A cable frees the drive brake when our robot has to be pushed by hand. Design the bracket under the deck that stops the cable's sheath and holds the switch that senses the brake lever. We build 300 a year.

Distances run down from the deck's underside and forward from the switch's seat.
- Cable: 53.7 down, pulling aft; the wire is 1.5 mm and the sheath 5 mm.
- Switch: 80.7 down, pointing forward; M12 × 1 thread 11 long, hexagon 17 across flats.
- Lever: its rear face is 21 forward and comes back 11 at cable height.
- Brake body: 84 across, its axis 133.7 down and 27 forward. It passes below part of the bracket.

Allow for a hard pull of 300 N on the cable. Road dust and some damp reach this place.

The sheath pushes the bracket forward with the same 300 N that pulls the wire back. A flat plate hanging from the deck takes both cable and switch, so I laser-cut it from 6.35 mm S235, tap it and weld its top edge. Against the damp it is painted together with the deck, with its thread plugged.

It is 26 mm wide, which gives the switch's hexagon a full seat. The bending stress at the deck is 300 × 53.7 / (26 × 6.35² / 6) = 92 MPa. The thickness also gives the M12 × 1 thread six turns, and stays clear of the lever, which comes to within 10 mm of the seat.

A 2.5 mm hole passes the wire but stops the sheath. It is drilled, as it is too small to laser cleanly in plate this thick. The plate ends 12 mm below the switch's axis, with rounded corners, and so clears the brake's body by about 4 mm.

The model, in build123d:

```python
"""Release lug. It hangs under the deck, carries the brake lever's switch and stops the Bowden cable's sheath.
z is the height above the floor, with the deck's underside at 258.65; y = 0 is the switch's seat, and +y is forward."""

import math
from build123d import *

T6 = 6.35
FRONT = Plane((0, 0, 0), (1, 0, 0), (0, -1, 0))  # sketches in x and z; its normal points aft, so a negative amount extrudes forward


def mirrored(half):
    """A symmetric outline from its right half."""
    return [*half, *((-p[0], *p[1:]) for p in half[::-1] if p[0])]


def outline(*corners):
    """A flat face through corners (x, y) or (x, y, radius)."""
    points, ends = [Vector(c[0], c[1]) for c in corners], []
    for k, (p, c) in enumerate(zip(points, corners)):
        a, b = (points[k - 1] - p).normalized(), (points[(k + 1) % len(points)] - p).normalized()
        r, half = c[2] if len(c) > 2 else 0, math.radians(a.get_angle(b)) / 2
        ends.append((p + a * (r / math.tan(half)), p + (a + b).normalized() * (r / math.sin(half) - r), p + b * (r / math.tan(half))) if r else (p, None, p))
    edges = []
    for (start, middle, end), following in zip(ends, ends[1:] + ends[:1]):
        if middle is not None:
            edges.append(Edge.make_three_point_arc(start, middle, end))
        if (following[0] - end).length > 1e-6:
            edges.append(Edge.make_line(end, following[0]))
    face = Face(Wire(edges))
    return face if face.normal_at().Z > 0 else -face


def holes(d, *places):
    with Locations(*places):
        Circle(d / 2, mode=Mode.SUBTRACT)


DECK_Z = 265
UNDER = DECK_Z - T6
BRAKE_HANDLE = (235, 205)  # x, z of the handle that pulls the cable; only its height is used here, as the cable runs level
RELEASE_Z = 178

with BuildPart() as lug:
    with BuildSketch(FRONT):
        add(outline(*mirrored([(13, RELEASE_Z - 12, 5), (13, UNDER)])))
        holes(12, (0, RELEASE_Z))
        holes(2.5, (0, BRAKE_HANDLE[1]))
    extrude(amount=-T6)

result = lug.part
```
